Half of the skin of a robot's forearm, on one side of the arm's middle plane; the other half meets it there and brings two 2.2 mm tapping screws, 19 mm behind the arm's centre line and 34 and 76 mm below the elbow axis. The elbow's rounded barrel, 28 mm in radius at its middle and 38.4 mm wide, turns inside the top. On this side the end of the elbow's motor, 30 mm round, stands out of the barrel, to 29 mm from the middle plane. When the elbow folds to 115 degrees, the upper arm's 55 mm round collar comes against the front. The wrist axis lies 114 mm below the elbow's and parallel to it, with a 20 mm servo horn whose face is 18.6 mm from the middle plane; a moving cheek starts at 20 mm. Loose wires pass outward just above that axis. The wrist bends 50 degrees each way, children touch the arm, and 40 are needed a year. The robot's controller limits the torque of each joint, as the moving gaps can close on a finger.

The shape is all clearances, so it is sintered in PA12 with a 2 mm wall, then sanded and painted.

At the top it clears the elbow's barrel by 1 mm all round and by 0.8 mm at its side, with a rounded hollow, 29 mm in radius at the middle plane, that reaches 20 mm out from it. Beyond that the skin is a hollow dome, with room for the end of the motor. In front, a scoop of 28.5 mm radius takes the folded collar, with a wall of its own behind it. That wall runs on to 1 mm behind the centre line, which leaves 3 mm to the elbow's barrel at the middle plane and 4.3 mm at the barrel's ends. If it stopped 12 mm in front of that line, the gap with the arm straight would be 11 mm, where a child's finger gets inside and is caught when the elbow folds. This added part is flat underneath, so that it doesn't run out to a thin edge beside the barrel: from 2 mm at the middle plane it thickens toward the outside, to 4 mm at its rear edge and 11 mm in front. The other half can't bring its share: it goes on sideways over the forearm's metal link, 20 mm wide and 16 mm from the middle plane at the nearest, and a longer wall would strike that. So this half carries the wall across the seam, as a tongue at least 2 mm thick that ends 1 mm before the link and 0.5 mm behind the other half's wall. The tongue stays 29.5 mm from the elbow axis, to slide in under the barrel. The cover goes on with the elbow bent by 90 degrees at most, as further on the collar is in the tongue's way. Collar and scoop still close to 1 mm and can pinch a finger from outside; the cover can't prevent that, and only the limit on the elbow's torque protects the finger there.

At the wrist the cover narrows to 19.2 mm from the middle plane, 0.8 mm short of the moving cheek. A 21 mm opening clears the horn. A slot 17 mm wide, up to 24 mm above the axis, lets the wires out.

The edge stops 0.3 mm before the middle plane for an even seam. Two 7 mm bosses cross that seam and meet the other half. Their 1.7 mm holes, 9 mm deep, take the screws, so no screw head shows on this side.

The model, in FreeCAD:

```python
"""Forearm cover plain. The elbow's axis is x, the wrist lies toward -z, and the front is -y. The scoop in front takes the upper arm's collar when the arm is folded."""

import math
import FreeCAD as App
import Part
from FreeCAD import Vector

FOREARM = 114
ELBOW_RANGE = (0, 115)
ARM_WALL = 2
SEAM = 0.6
GAP = 1
ELBOW_BALL, WRIST_BALL, TONGUE = (28, 36, 2.4), (20, 34, 3.6), 19.2
COLLAR_R = 27.5
FORE = [(-104, -16.5, 16.5, 22, 3.5, 0), (-96, -18.5, 18.5, 23, 3.2, 0), (-89, -22.5, 22.5, 25.5, 2.7, 0), (-80, -26, 26, 27, 2.3, 0), (-55, -27, 27, 27.5, 2.2, 0),
        (-25, -27, 27, 28, 2.2, 0), (-4, -23, 23, 27, 2.1, 0)]
PILOT = {2.2: 1.7}  # for thread-forming screws in nylon
HORN_D = 20
CHEEK_W = 20
SPAN = TONGUE + 0.8
FOREARM_RIB = (16, 22)
FOREARM_BOSSES = [(19, -34), (19, -76)]
O, X, Z = Vector(0, 0, 0), Vector(1, 0, 0), Vector(0, 0, 1)
FAR = 900


def rod(d, a, b):
    """A round bar from point a to point b."""
    return Part.makeCylinder(d / 2, (b - a).Length, a, b - a)


def slab(x=(-FAR, FAR), y=(-FAR, FAR), z=(-FAR, FAR)):
    """All that lies within the given spans."""
    spans = [sorted(s) for s in (x, y, z)]
    return Part.makeBox(*(b - a for a, b in spans), Vector(*(a for a, _ in spans)))


def section(z, front, back, half, n, mid):
    """A level outline: n = 2 is an ellipse, 3 is full."""
    fine = []
    for t in (k * math.pi / 400 for k in range(401)):
        across, along = abs(math.sin(t)) ** (2 / n), abs(math.cos(t)) ** (2 / n)
        fine.append(Vector(half * across, mid + along * ((front if t < math.pi / 2 else back) - mid), z))
    run = [0]
    for a, b in zip(fine, fine[1:]):
        run.append(run[-1] + (b - a).Length)
    points = [Vector(0, front, z)]
    for k in range(1, 12):
        s = run[-1] * k / 12
        i = max(j for j, r in enumerate(run) if r <= s)
        points.append(fine[i] + (fine[i + 1] - fine[i]) * ((s - run[i]) / (run[i + 1] - run[i])))
    points.append(Vector(0, back, z))

    # a cubic through the points at even parameters, square to the middle plane at both ends
    way = X * (run[-1] / 36)
    poles = [points[0], points[0] + way, *points[1:-1], points[-1] + way, points[-1]]
    for _ in range(40):
        for i in range(2, 13):
            a, b = 1 / 4 if i == 2 else 1 / 6, 1 / 4 if i == 12 else 1 / 6
            poles[i] = (points[i - 1] - poles[i - 1] * a - poles[i + 1] * b) * (1 / (1 - a - b))
    curve = Part.BSplineCurve()
    curve.buildFromPolesMultsKnots(poles, [4] + [1] * 11 + [4], [float(k) for k in range(13)], False, 3)
    side = curve.toShape()
    return Part.Wire([side, side.mirror(O, X)])


def even(rows, count=18):
    """Rows at even steps, on curves that pass through the given ones and never overshoot them."""
    steps = [math.hypot(b[0] - a[0], max(abs(v - u) for u, v in zip(a[1:4], b[1:4]))) for a, b in zip(rows, rows[1:])]
    rates = [[(v - u) / h for u, v in zip(a, b)] for a, b, h in zip(rows, rows[1:], steps)]
    slopes = [rates[0], *([2 * p * q / (p + q) if p * q > 0 else 0 for p, q in zip(a, b)] for a, b in zip(rates, rates[1:])), rates[-1]]
    out = []
    for i in range(count):
        s, k = i * sum(steps) / (count - 1), 0
        while k < len(steps) - 1 and s > steps[k]:
            s, k = s - steps[k], k + 1
        t, h = s / steps[k], steps[k]
        out.append([(1 + 2 * t) * (1 - t) ** 2 * a + t * (1 - t) ** 2 * h * p + t * t * (3 - 2 * t) * b + t * t * (t - 1) * h * q for a, b, p, q in zip(rows[k], rows[k + 1], slopes[k], slopes[k + 1])])
    return out


def lofted(rows, wall=0):
    """A smooth body along z through the rows; with a wall, the room inside it."""
    rows, moved = even(rows), []
    for k, (z, front, back, half, n, mid) in enumerate(rows):
        a, b = rows[max(k - 1, 0)], rows[min(k + 1, len(rows) - 1)]
        flares = [way * (b[i] - a[i]) / (b[0] - a[0]) for i, way in ((1, -1), (2, 1), (3, 1))]
        rise = wall * math.sin(math.atan(sum(flares) / 3))
        inward = [wall * math.hypot(1, f) - rise * f for f in flares]
        moved.append([z + rise, front + inward[0], back - inward[1], half - inward[2], n, mid])
    return Part.makeLoft([section(*row) for row in moved], True, False, False, 8)


def barrel(sizes, wall=0):
    """A joint's rounded barrel about the x axis."""
    r, half, n = sizes[0] - wall, sizes[1] - wall, sizes[2]
    turns = [math.radians(a) for a in (0, 6, 20, 40, 62, 80, 100, 118, 140, 160, 174, 180)]
    points = [Vector(-half * math.copysign(abs(math.cos(t)) ** (2 / n), math.cos(t)), 0, -r * round(abs(math.sin(t)), 9) ** (2 / n)) for t in turns]
    curve = Part.BSplineCurve()
    curve.interpolate(Points=points, InitialTangent=Z * -1, FinalTangent=Z)
    outline = Part.Wire([curve.toShape(), Part.LineSegment(points[-1], points[0]).toShape()])
    return Part.Face(outline).revolve(O, X, 360)


def pegs(places, d, low, high):
    """Round bars along x, from low to high as seen from each place."""
    return [rod(d, place + X * low, place + X * high) for place in places]


def forearm_body(wall=0):
    # the half turn puts the barrel's own seam inside the forearm
    tongue = barrel(WRIST_BALL, wall).rotated(O, X, 180).translated(wrist)
    ears = [rod(2 * (WRIST_BALL[0] + 0.5 + wall), wrist + X * (k * (TONGUE - wall)), wrist + X * (k * 60)) for k in (1, -1)]
    return barrel(ELBOW_BALL, wall).fuse([lofted(FORE, wall), tongue]).cut(ears)


FOREARM_PLACES = [Vector(SEAM / 2, y, z) for y, z in FOREARM_BOSSES]
WRIST_WAY = (8.5, 24)

wrist, folded = Vector(0, 0, -FOREARM), ELBOW_RANGE[1]
collar = rod(2 * (COLLAR_R + GAP), O, Z * 80).cut([rod(2 * ELBOW_BALL[0] - 4, X * (k * SPAN), X * (k * 60)) for k in (1, -1)]).rotated(O, X, folded)
scoop = rod(2 * (COLLAR_R + GAP + ARM_WALL), O, Z * 80).rotated(O, X, folded)
scoop = scoop.common(slab(y=(-FAR, -CHEEK_W / 2 - 2))).cut(rod(2 * ELBOW_BALL[0] - 8, X * -60, X * 60))
corners = [Vector(-40, y, z) for y, z in ((-13, -41), (1, -33.5), (1, -29.5), (-13, -29.5))]
shelf = Part.Face(Part.makePolygon(corners + corners[:1])).extrude(X * 80)  # carries the scoop's wall on under the barrel
tongue = slab((-1, FOREARM_RIB[0] - GAP), (-CHEEK_W / 2 - 1.5, 5), (-45, -20))  # here the scoop's wall crosses the seam, between the other half's wall and the link

room = forearm_body(ARM_WALL).cut([scoop, shelf, *pegs(FOREARM_PLACES, 7.5, -30, 30)])
cover = forearm_body().cut(room)
cover = cover.common(slab(x=(-FAR, -SEAM / 2)).fuse([*pegs(FOREARM_PLACES, 7, -2, 0), tongue]))
cover = cover.cut(barrel(ELBOW_BALL, -GAP).common(slab(x=(-SPAN, SPAN))))
cover = cover.cut(collar)
cover = cover.cut(rod(HORN_D + 1, wrist + X * -30, wrist + X * 30))
cover = cover.cut(slab((-SPAN - 0.4, 0), (-WRIST_WAY[0], WRIST_WAY[0]), (-FOREARM, WRIST_WAY[1] - FOREARM)))  # the wires' way out
cover = cover.cut(pegs(FOREARM_PLACES, PILOT[2.2], -9, 0))

result = cover.removeSplitter()
Part.show(result)
```
